This part is the lowest weight on a drifting buoy, and the foot it stands on ashore.

Take the buoy's axis and the part's top face as datum. Four upright legs of 4 mm stainless steel 316 stand on that face, 90 degrees apart. Each foot bears from 154.8 to 176.8 mm radius. Inside 154.8 mm each has a toe that reaches 4 mm below the face and centres your part. A drogue line hangs down the axis and swings, so the middle must stay open.

We want at least 1.5 kg here. The buoy weighs up to 34 kg, its centre of mass is 590 mm above the ground, and it must not tip on a deck heeled 15 degrees. Crew members grab this part with bare hands when they haul the buoy in. It lives in salt water and is rinsed after each trip. We build three buoys a year.

A flat ring does all three jobs: weight, foot and open middle. It is 316, like the legs, so the feet can be welded to it without a second metal in the sea water. It is laser-cut from 6 mm plate, which needs no tooling.

The bore is 310 mm, 0.2 mm outside the legs' toes. The outside is 380 mm, which leaves 13 mm of ring beyond each foot and gives a tipping angle of atan(190 / 590) = 18 degrees. The ring weighs 226,000 mm³ × 8.0 g/cm³ = 1.8 kg.

Laser-cut edges are sharp, so all four rims are chamfered 0.5 mm. For that the ring is screwed down through four 6.6 mm holes, midway across its width. They stay open, and their mouths are chamfered too.

The model, in build123d:

```python
"""Ballast disc. Its underside lies on z = 0; the top face, on which the legs stand, is at z = 6."""

from math import cos, radians, sin
from build123d import *

CLEAR = {3: 3.4, 4: 4.5, 5: 5.5, 6: 6.6, 8: 9, 10: 11, 16: 17.5}
BALLAST_D, BALLAST_BORE, BALLAST_T = 380, 310, 6
KEEL_EDGE = 0.5  # the crew holds legs and ring when it hauls the buoy out, so their free edges are broken
BALLAST_HOLES = 4
BALLAST_HOLE_R = (BALLAST_D + BALLAST_BORE) / 4


def polar(radius, turn):
    return radius * cos(radians(turn)), radius * sin(radians(turn))


def ring(radius, count, start=0):
    return [polar(radius, start + 360 * k / count) for k in range(count)]


def tube(d, bore, length, edge=0):
    with BuildPart() as piece:
        with BuildSketch():
            Circle(d / 2)
            Circle(bore / 2, mode=Mode.SUBTRACT)
        extrude(amount=length)
        if edge:
            chamfer(piece.edges().filter_by(GeomType.CIRCLE), edge)
    return piece.part


def both_mouths(places, thickness):
    """Both ends of the holes through a plate; the places lie in its middle plane."""
    return [place * side * Pos(0, 0, thickness / 2) for place in places for side in (Rot(), Rot(180, 0, 0))]


BALLAST_SCREWS = ring(BALLAST_HOLE_R, BALLAST_HOLES, 180 / BALLAST_HOLES)
BALLAST_MOUTHS = both_mouths([Pos(*at, BALLAST_T / 2) for at in BALLAST_SCREWS], BALLAST_T)
KEEL_SINK = CLEAR[6] + 2 * KEEL_EDGE

with BuildPart() as disc:
    add(tube(BALLAST_D, BALLAST_BORE, BALLAST_T, KEEL_EDGE))
    with Locations(*BALLAST_MOUTHS):
        CounterSinkHole(CLEAR[6] / 2, KEEL_SINK / 2, counter_sink_angle=90)

result = disc.part
```
